- The large gear of the first reduction stage in a robot's forearm roll drive.
- It meshes with a motor pinion of module 1.25, 17 teeth, 20°, 28 mm wide, at a centre distance of 100.625 mm.
- It sits on a shaft seat of 30.04 mm, 28 long, with a parallel key 8 × 7 × 22. A roller bearing's inner ring, 35 mm across its rib, lies against one end of the wheel. Its outer ring, 44 inside and 52 outside, stands still at the same level.
- The wheel passes up to 312 N·m, in both directions, with frequent reversals.
- It runs in oil.
- The shop can hob and harden teeth but not grind them; bores it can grind.
- 400 a year.

Centre distance and pinion settle the teeth: 2 × 100.625 / 1.25 − 17 = 144, with a tip diameter of 182.5 mm. The width is 26 mm, so the pinion overlaps by 1 mm at each side.

At peak the teeth carry 312 / 0.090 = 3,470 N. The flank stress is about 475 × √(3,470 / (26 × 21.25) × 9.47 / 8.47) = 1,260 MPa before load factors. Only a hardened case stands that, hence 16MnCr5. As the teeth can't be ground, they are hobbed thin, for 0.2 mm of backlash that leaves room for distortion.

The bore is ground to 30 mm after hardening. Its 0.04 mm press on the seat holds over 500 N·m by friction, well above the peak, so the key is only a safeguard against slip. A 2 mm hub, 40 across, keeps the toothed disc off the bearing's outer ring. The disc stays solid, which saves turning a web.

The model, in build123d:

```python
"""Lay wheel."""

import math
from collections import namedtuple
from build123d import *

WAYS = {"+X": Vector(1, 0, 0), "-X": Vector(-1, 0, 0), "+Y": Vector(0, 1, 0), "-Y": Vector(0, -1, 0), "+Z": Vector(0, 0, 1), "-Z": Vector(0, 0, -1)}
MIDDLE = [(0, 0)]
Turned = namedtuple("Turned", "outside bore", defaults=[()])
Gear = namedtuple("Gear", "module teeth low high")


def polar(r, angle, centre=(0, 0)):
    return centre[0] + r * math.cos(math.radians(angle)), centre[1] + r * math.sin(math.radians(angle))


def steps(start, *runs, edge=0.5, way=1):
    """The corners (diameter, z) of a stepped shaft from its runs (diameter, end), with a chamfer on every outer corner but a relief's."""
    corners, reliefs = [], [k for k in range(1, len(runs) - 1) if runs[k - 1][0] > runs[k][0] < runs[k + 1][0] and way > 0]
    for k, (d, end) in enumerate(runs):
        before, after = (not 0 <= n < len(runs) or way * runs[n][0] < way * d - 2 * edge and n not in reliefs for n in (k - 1, k + 1))
        corners += [(d - 2 * way * edge, start), (d, start + edge)] if before else [(d, start)]
        corners += [(d, end - edge), (d - 2 * way * edge, end)] if after else [(d, end)]
        start = end
    return corners


def bores(start, *runs, edge=0.5):
    return steps(start, *runs, edge=edge, way=-1)


BACKLASH = {1.25: 0.2, 2: 0.2, 2.5: 0.25}  # by module, as hobbed: at module 1.25 it gives 0.27 of radial room, of which hardening takes a part
LAY_WHEEL = Gear(1.25, 144, 0, 26)
LAY_WHEEL_AT = -299
LAY_HUB_END = -301
LAY_SEAT = 30
LAY_KEY = (8, 7, 22)
LAY_WHEEL_BLANK = Turned(steps(LAY_HUB_END - LAY_WHEEL_AT, (40, 0), (182.5, LAY_WHEEL.high), edge=0), bores(LAY_HUB_END - LAY_WHEEL_AT, (LAY_SEAT, LAY_WHEEL.high)))


def level(axis, at):
    """The plane across an axis, with x and y (across Z), x and z (across Y) or y and z (across X) as its own axes."""
    return {"X": Plane.YZ.offset(at), "Y": Plane.XZ.offset(-at), "Z": Plane.XY.offset(at)}[axis[-1]]


def point(axis, at, place=(0, 0)):
    return level(axis, at).from_local_coords(place)


def facing(out, at, place=(0, 0), turn=0):
    """Where a piece stands whose own z looks out of a face."""
    return Plane(point(out, at, place), WAYS["+Y" if out[1] == "X" else "+X"], WAYS[out]).location * Rot(0, 0, turn)


def outline(corners):
    """A polygon; a corner's third number is its radius."""
    turning = sum(a[0] * b[1] - b[0] * a[1] for a, b in zip(corners, corners[1:] + corners[:1]))
    with BuildSketch() as sketch:
        Polygon(*[corner[:2] for corner in corners[::1 if turning > 0 else -1]], align=None)
        for u, v, *radius in corners:
            if radius:
                fillet(sketch.vertices().sort_by_distance((u, v, 0))[0], radius[0])
    return sketch.sketch


def discs(d, places=MIDDLE):
    with BuildSketch() as sketch, Locations(*places):
        Circle(d / 2)
    return sketch.sketch


def raised(sketch, axis, start, end, draft=0, edge=0, mode=Mode.ADD):
    """Extrudes a sketch along an axis, with draft, and with a radius round its far face."""
    way = WAYS["+" + axis[-1]] * (1 if end > start else -1)
    with BuildPart() as feature:
        extrude([face if face.normal_at().dot(way) > 0 else -face for face in (level(axis, start) * sketch).faces()], abs(end - start), taper=draft)
        if edge:
            fillet(feature.edges().group_by(Axis((0, 0, 0), way))[-1], edge)
    add(feature.part, mode=mode)


def spun(corners, axis="Z", place=(0, 0), mode=Mode.ADD):
    """Revolves a section (radius, level) about an axis through a place."""
    with BuildPart() as feature:
        revolve(Plane.XZ * outline(corners), Axis.Z)
    add(facing("+" + axis, 0, place) * feature.part, mode=mode)


def turned(shape):
    """Revolves a turned piece between its outside and its bore."""
    inner = list(shape.bore) or [(0, shape.outside[0][1]), (0, shape.outside[-1][1])]
    spun([(d / 2, z) for d, z in dict.fromkeys(shape.outside + inner[::-1])])


def teeth(gear):
    """Involute teeth of 20 degrees, with one on the x axis. They are hobbed thin and then hardened, for the shop has no gear grinder"""
    pitch = gear.module * gear.teeth / 2
    base, tip, root = pitch * math.cos(math.radians(20)), pitch + gear.module, pitch - 1.25 * gear.module

    def unrolled(r):
        return math.tan(angle := math.acos(min(base / r, 1))) - angle

    def flank(r, side, k):
        half = (math.pi * gear.module - BACKLASH[gear.module]) / (4 * pitch) + unrolled(pitch) - unrolled(r)
        return polar(r, 360 * k / gear.teeth + side * math.degrees(half))

    foot, rim = max(base, root), []
    for k in range(gear.teeth):
        rim += [Edge.make_line(flank(root, -1, k), flank(foot, -1, k))] if foot > root else []
        rim += [Edge.make_three_point_arc(*(flank(r, -1, k) for r in (foot, pitch, tip))), Edge.make_line(flank(tip, -1, k), flank(tip, 1, k)),
                  Edge.make_three_point_arc(*(flank(r, 1, k) for r in (tip, pitch, foot)))]
        rim += [Edge.make_line(flank(foot, 1, k), flank(root, 1, k))] if foot > root else []
        rim += [Edge.make_line(flank(root, 1, k), flank(root, -1, k + 1))]
    return Face(Wire(rim))


def keyway(shaft, width, rise, low, high, mode=Mode.SUBTRACT):
    raised(outline([(0, -width / 2), (shaft / 2 + rise, -width / 2), (shaft / 2 + rise, width / 2), (0, width / 2)]), "Z", low, high, mode=mode)


def key_rise(key):
    """A key's width, and how far it stands out of its shaft."""
    return key[0], 0.4 * key[1]


blank = LAY_WHEEL_BLANK
gear = LAY_WHEEL
key = key_rise(LAY_KEY)

with BuildPart() as part:
    raised(teeth(gear), "Z", gear.low, gear.high)
    raised(discs(gear.module * (gear.teeth - 2.6)), "Z", blank.outside[0][1], blank.outside[-1][1])
    with BuildPart(mode=Mode.INTERSECT):
        turned(blank._replace(outside=[(d + 2 if d > gear.module * gear.teeth else d, z) for d, z in blank.outside]))
    if key:
        keyway(min(blank.bore)[0], key[0], key[1] + 0.3, blank.bore[0][1], blank.bore[-1][1])

result = part.part
```
